A 185 g encoder rides on the end of a servo motor's shaft, and its 150 g case must be kept from turning while it follows the shaft by 0.06 mm sideways and about 0.15 mm lengthwise as the motor warms up. Measured from the shaft axis, the housing offers two posts with M3 threads at radius 36 mm, left and right, and the case has two feet with M2.5 threads at radius 20 mm, above and below, facing the posts' plane. A hub 18 mm in diameter turns in the middle, plugs leave room up to 25 mm above the axis and the housing's wall lies at radius 48 mm; 8,000 a year.

The piece has to be stiff in rotation and soft in every other direction. A flat plate of spring steel 301, 0.3 mm thick, does this, and one stroke of a compound die makes it. The thin sheet bends freely along the shaft.

Sideways give comes from beams 1.5 mm wide, cut into the plate. Two upright ones run down from the posts and let the case move left and right. Four level ones beside the case's feet let it move up and down. Turning the case only stretches or presses them along their length, so they resist it firmly.

Each beam is about 18.5 mm long and gives at most 31 N/mm. At 0.06 mm the four level ones put 4 × 31 × 0.06 = 7 N on the encoder's bearings.

The 22 mm hole clears the turning hub by 2 mm all round. Eyes of 7 mm surround the screw holes.

CAD program (OpenSCAD, mm):

```openscad
// Encoder tether. Two upright beams from the posts let the encoder follow the shaft sideways, and four level ones up and down. Torque only stretches them.
// 55 and 110 N/mm: the 0.06 that run-out and the hot bearing seat allow puts 7 N on the encoder's bearings. In torsion 1900 N m a radian.

$fn = 96;

CLEARANCE_2_5 = 2.9;
CLEARANCE_3 = 3.4;
POST_R = 36;
TETHER_POSTS = [0, 180];
TETHER_T = 0.3;
TETHER_HALF = 28;
TETHER_BORE = 22;
TETHER_EYE = 7;
TETHER_WEB = 4;
BEAM_W = 1.5;
BEAM_END = 22;
ENCODER_SCREW_R = 20;
ENCODER_SCREWS = [90, 270];
EYE_FILLET = 1;

half = BEAM_W / 2;
top = ENCODER_SCREW_R + BEAM_W / 2;
foot = TETHER_HALF;
slot_w = ENCODER_SCREW_R - half - TETHER_BORE / 2 - TETHER_WEB;

function polar(r, angle) = [r * cos(angle), r * sin(angle)];

posts = [for (a = TETHER_POSTS) polar(POST_R, a)];
feet = [for (a = ENCODER_SCREWS) polar(ENCODER_SCREW_R, a)];

function unit(v) = v / norm(v);

// The points that round corner p, between its neighbours a and b, to radius r.
function corner(a, p, b, r) =
    r == 0 ? [p] :
    let (
        u = unit(a - p),
        v = unit(b - p),
        h = acos(u * v) / 2,
        c = p + unit(u + v) * r / sin(h),
        t = p + u * r / tan(h) - c,
        start = atan2(t[1], t[0]),
        sweep = (180 - 2 * h) * sign(u[1] * v[0] - u[0] * v[1]),
        n = ceil($fn * abs(sweep) / 360)
    )
    [for (i = [0:n]) c + polar(r, start + sweep * i / n)];

function xy(c) = [c[0], c[1]];

// An outline through [x, y, corner radius] points.
module rounded(corners) {
    n = len(corners);
    polygon([
        for (i = [0:n - 1])
            each corner(xy(corners[(i + n - 1) % n]), xy(corners[i]),
                        xy(corners[(i + 1) % n]), corners[i][2])
    ]);
}

function both_sides(right) = concat(
    right,
    [for (i = [len(right) - 1:-1:0]) [-right[i][0], right[i][1], right[i][2]]]
);

module plate() {
    rounded(both_sides([
        [BEAM_END, -top, 1],
        [BEAM_END, -foot, 2],
        [POST_R + half, -foot, 3],
        [POST_R + half, 0, 0],
        [POST_R - half, 0, 0],
        [POST_R - half, -BEAM_END, 1],
        [POST_R - 3, -BEAM_END, 1],
        [TETHER_HALF, -TETHER_WEB, 3],
        [TETHER_HALF, top, 2]
    ]));
}

// Fillets between an eye and the beam that leaves it along +x.
module eye_fillets() {
    y = half + EYE_FILLET;
    x = sqrt(pow(TETHER_EYE / 2 + EYE_FILLET, 2) - y * y);
    for (m = [0, 1])
        mirror([0, m])
            difference() {
                polygon([[0, 0], [x, 0], [x, y]]);
                translate([x, y]) circle(r = EYE_FILLET);
            }
}

// An eye with a beam in each of the given directions.
module eye(beams) {
    circle(d = TETHER_EYE);
    for (a = beams)
        rotate(a) eye_fillets();
}

module blank() {
    difference() {
        plate();
        for (side = [1, -1])
            translate([0, side * (ENCODER_SCREW_R - half - slot_w / 2)])
                rounded(both_sides([[BEAM_END, -slot_w / 2, 1], [BEAM_END, slot_w / 2, 1]]));
    }
    for (p = posts)
        translate(p) eye([-90]);
    for (p = feet)
        translate(p) eye([0, 180]);
}

module tether() {
    linear_extrude(height = TETHER_T)
        difference() {
            blank();
            circle(d = TETHER_BORE);
            for (p = posts)
                translate(p) circle(d = CLEARANCE_3);
            for (p = feet)
                translate(p) circle(d = CLEARANCE_2_5);
        }
}

tether();
```
